This jaw slides on a milling vise's ways, pushed forward and down by a nut inside it. Take the jaw's front face and the ways' surface as datums. The ways are 32 mm apart. The nut's hook, 31.9 mm wide, fills the space from 11 to 40 mm behind the front and up to 17 mm; its front face overhangs by 33° and presses a 14 mm half-ball, centred 15 mm back and 10 mm up, with 20.5 kN forward and 10 kN down. The nut's deck lies 6 mm below the ways; from 11.4 mm behind the front it curves back and up into the hook's face, in a throat of 9 and then 5.5 mm radius. At full opening the jaw's rear passes over a boss of 15.5 mm radius, whose axis is 17 mm down; beside the boss, the floor between the ways lies 5 mm down. An M16 × 20 set screw must reach the hook's back at 10 mm height. An 84 mm wide plate is held by two M6 × 16 screws, 24 mm either side and 12.05 mm up, entering 12 mm. Work 30 mm off centre may cock it by 0.2 mm. There are 68 mm of way behind the front. 3,000 a year.

The jaw has to swallow the hook, so it is a hollow casting in ductile iron (EN-GJS-700-2), 80 × 62.5 × 22 mm, milled and ground. The pocket is 35 mm wide and 18.5 mm high, 1.5 mm above the hook. Its front wall leans with the hook's face and reaches under the nose, so the jaw cannot lift off once the set screw is in.

Guides under both ends are 31.9 mm wide and 4.5 mm deep. They have 0.1 mm of play over 62.5 mm, so the plate cocks by 0.1 × 84 / 62.5 = 0.13 mm. The rear guide is arched to 17 mm radius and clears the boss by 1.5 mm and the floor beside it by 0.5 mm.

The half-ball's seat is 14 mm across and lies in line with the M16 hole in the rear wall, so a ball cutter reaches it through that hole. The price is only about 2 mm of iron between the M16 thread and the arch.

The model, in CadQuery:

```python
"""Moving jaw."""

from math import cos, radians, tan
import cadquery as cq

PLAY = 0.05
BLEND_R = 2
JAW_W = 80
BED_H = 40
GAP = 32
AXIS_Z = 23
BOSS_R = 15.5
JAW_H = 22
JAW_L = 62.5
PLATE_SCREW_Y = 24
PLATE_SCREW_Z = 12
M6 = (6, 5)
PLATE_TAP = (14, 17)
GUIDE_H, GUIDE_CHAMFER, ARCH_R = 4.5, 6, BOSS_R + 1.5  # the moving jaw's guides keep it square to work held off centre
REAR_WALL, POCKET_W, POCKET_Z, POCKET_LIP, POCKET_GAP = 14, 35, 18.5, 2.5, 1.5
WEDGE, SEGMENT_D, SEAT_X, SEAT_Z = 33, 14, -15, 10  # with friction, pulls down by half of the grip
ADJUSTER = (16, 20)  # the segment's seat is cut through this screw's hole


def jaw_pocket(depth):
    """The moving jaw's cored hollow, whose front wall hooks under the nut."""
    lip, top = (SEAT_X + POCKET_GAP / cos(radians(WEDGE)) + (z - SEAT_Z) * tan(radians(WEDGE)) for z in (POCKET_LIP, POCKET_Z))
    rear, knee = REAR_WALL - JAW_L, GUIDE_CHAMFER - GUIDE_H  # the front guide's chamfer clears the nut's throat
    pocket = (
        cq.Workplane("XZ")
        .polyline([(rear, -depth), (lip + depth + knee, -depth), (lip, knee), (lip, POCKET_LIP), (top, POCKET_Z), (rear, POCKET_Z)])
        .close()
        .extrude(POCKET_W / 2, both=True)
    )
    front = pocket.faces("|Y").edges().filter(lambda e: e.Center().x > -JAW_L / 3)
    return front.add(pocket.edges(">Z")).fillet(BLEND_R)


body = cq.Workplane(origin=(-JAW_L, 0, 0)).box(JAW_L, JAW_W, JAW_H, centered=(False, True, False))
guide = cq.Workplane(origin=(-JAW_L, 0, -GUIDE_H)).box(JAW_L, GAP - 2 * PLAY, GUIDE_H, centered=(False, True, False))
body = body.union(guide).cut(jaw_pocket(GUIDE_H))

# the rear guide arches over the boss
arch = cq.Workplane("YZ", origin=(-JAW_L, 0, AXIS_Z - BED_H)).circle(ARCH_R).extrude(REAR_WALL)
body = body.cut(arch)

seat_end = cq.Workplane("YZ", origin=(SEAT_X, 0, SEAT_Z)).sphere(SEGMENT_D / 2)
seat = cq.Workplane("YZ", origin=(SEAT_X, 0, SEAT_Z)).circle(SEGMENT_D / 2).extrude(-SEGMENT_D)
adjuster_hole = cq.Workplane("YZ", origin=(-JAW_L, 0, SEAT_Z)).circle(ADJUSTER[0] / 2).extrude(ADJUSTER[1])
body = body.cut(seat_end).cut(seat).cut(adjuster_hole)

plate_screws = [(-PLATE_SCREW_Y, PLATE_SCREW_Z + PLAY), (PLATE_SCREW_Y, PLATE_SCREW_Z + PLAY)]
for diameter, depth in zip(M6, PLATE_TAP):
    body = body.cut(cq.Workplane("YZ").pushPoints(plate_screws).circle(diameter / 2).extrude(-depth))

result = body
```
